This hollow shaft carries a servo motor's rotor and drives the wave generator of a robot joint's gear at up to 2400 rpm, with 4 Nm at most and some 220 N of thrust either way, while a 20 mm cable tube passes through it at its own speed. From the wave generator's front face rearward, it holds the wave generator from 0 to 14 mm (bore 29.5 mm, 28 mm across two flats), a seal sleeve of 30 mm bore to 20 mm, a 30 × 42 × 7 bearing to 27 mm that takes the thrust, the rotor from 31.5 to 59.5 mm (bore 33 mm, bonded), a second such bearing from 62 to 69 mm that floats, and a brake disc and encoder ring from 72.5 to 92.5 mm, bored like the wave generator. Wave generator, sleeve and first bearing must be drawn together from the front, where 16 mm are free; 1200 a year.

Torque hardly matters: 4 Nm in the tube left between the flats makes under 2 MPa. What counts is true running and hard-wearing seats, so I take 42CrMo4, turn it from tube and grind both bearing journals.

The bore is 21 mm, half a millimetre clear of the cable tube all round. Outside, the diameters step down from the middle to both ends, so each part slides on from its own side without scraping a ground journal. At 27 mm a shoulder stops the front bearing and takes the thrust; a 37 mm collar behind it sets the rotor's place. No wheel can grind a journal sharp into the corner of its shoulder, and a corner left rounder than the bearing's 0.3 mm chamfer would hold the bearing off its shoulder. So each journal has a groove at its shoulder, 1.5 mm wide and 0.2 mm deep, for the wheel to run out in. The groove's own corner has a radius of 0.2 mm, which stays below the journal, and each bearing keeps 5.2 mm of ground seat.

The front ends in an M27 × 1 thread for a nut. The fine pitch saves wall: behind the thread, the relief groove still leaves 2.3 mm. Two pairs of milled flats, 27.88 mm across, drive the wave generator in front and the brake disc and encoder ring at the rear. They do without a keyway, which would cut deep into so thin a tube.

The part in CadQuery (millimetres):

```python
"""Large motor shaft. Its z runs rearward, with the wave generator's front face at z = 70."""

import cadquery as cq

BOND = 0.025
FLAT_PLAY = 0.06
PRESS = 0.005
LEAD_IN = 0.4
CAP_T = 5
NOSE_L = 6
RELIEF_W = 2
RELIEF_DEPTH = 0.7
GRIND_W, GRIND_DEPTH = 1.5, 0.2  # the groove at each journal's shoulder, where the grinding wheel runs out

# catalogue sizes
sensor_t, web = 10, 7.5
roller = (70, 100, 13)
cup_length, spline_t = 28, 14
ball = (30, 42, 7)
stack, end_turn = 27, 5
brake_t = 17
tube_bearing = (20, 27, 4)

# stations along z
ring_end = sensor_t + 0.5 + web
clamp_h = roller[2] / 2  # half the bearing's width, as its maker asks
roller_z = ring_end + 0.5 + clamp_h
roller_end = roller_z + roller[2]
cup_z = roller_end + clamp_h - 2.5
spline_z = cup_z + cup_length
spline_end = spline_z + spline_t
nose_z = spline_z - NOSE_L
cap_z = spline_end + 1
front_bearing_z = cap_z + CAP_T
stator_z = front_bearing_z + ball[2]
stator_end = stator_z + stack + 2 * end_turn
rotor_z = stator_z + end_turn - 0.5
rear_bearing_z, brake_z = stator_end - 2, stator_end + 7.5
encoder_z = brake_z + brake_t + 1

tube_d, nose_d = tube_bearing[0], ball[0] - 3
shaft_end_d, flats, rotor_bore = ball[0] - 0.5, ball[0] - 2, ball[0] + 3


def shaft_flats():
    """From and to along z: the wave generator's seat, and that of the brake disc and encoder."""
    return [(spline_z + 0.5, spline_end + 0.5), (brake_z + 1, encoder_z + 3)]


def thread_relief():
    """Floor radius, start and width of the groove behind the nose's thread."""
    return nose_d / 2 - RELIEF_DEPTH, shaft_flats()[0][0] - RELIEF_W, RELIEF_W


def make_motor_shaft():
    bore, end, journal, seat = tube_d / 2 + 0.5, shaft_end_d / 2 - BOND, ball[0] / 2 + PRESS, rotor_bore / 2 - BOND
    (nose, nose_end), (tail, tail_end) = shaft_flats()
    relief_floor, relief, width = thread_relief()
    floor = journal - GRIND_DEPTH  # of the grinding grooves

    shaft = (
        cq.Workplane("XZ")
        .moveTo(bore, nose_z)
        # threaded nose and its relief
        .lineTo(nose_d / 2 - 0.6, nose_z)
        .lineTo(nose_d / 2, nose_z + 0.6)
        .lineTo(nose_d / 2, relief)
        .lineTo(relief_floor, relief)
        .lineTo(relief_floor, relief + width)
        # wave generator's seat
        .lineTo(end - LEAD_IN, nose)
        .lineTo(end, nose + LEAD_IN)
        .lineTo(end, nose_end)
        # front journal
        .lineTo(journal, nose_end + 0.8)
        .lineTo(journal, stator_z - GRIND_W)
        .lineTo(floor, stator_z - GRIND_W)
        .lineTo(floor, stator_z - GRIND_DEPTH)
        .tangentArcPoint((GRIND_DEPTH, GRIND_DEPTH))
        # rotor's seat and collar
        .lineTo(seat, stator_z)
        .lineTo(seat, stator_z + 2)
        .lineTo(seat + 2, stator_z + 2)
        .lineTo(seat + 2, rotor_z)
        .lineTo(seat, rotor_z)
        .lineTo(seat, rear_bearing_z - LEAD_IN)
        .lineTo(seat - LEAD_IN, rear_bearing_z)
        # rear journal
        .lineTo(floor + GRIND_DEPTH, rear_bearing_z)
        .tangentArcPoint((-GRIND_DEPTH, GRIND_DEPTH))
        .lineTo(floor, rear_bearing_z + GRIND_W)
        .lineTo(journal, rear_bearing_z + GRIND_W)
        .lineTo(journal, tail - 0.8)
        # seat of the brake disc and encoder
        .lineTo(end, tail)
        .lineTo(end, tail_end - LEAD_IN)
        .lineTo(end - LEAD_IN, tail_end)
        .lineTo(bore, tail_end)
        .close()
        .revolve(360, (0, 0, 0), (0, 1, 0))
    )

    for flat_start, flat_end in shaft_flats():
        shaft = shaft.cut(
            cq.Workplane("XY", origin=(0, 0, flat_start))
            .pushPoints([(0, side * (flats / 2 - FLAT_PLAY + 2)) for side in (1, -1)])
            .rect(ball[0], 4)
            .extrude(flat_end - flat_start)
        )
    return shaft


result = make_motor_shaft()
```
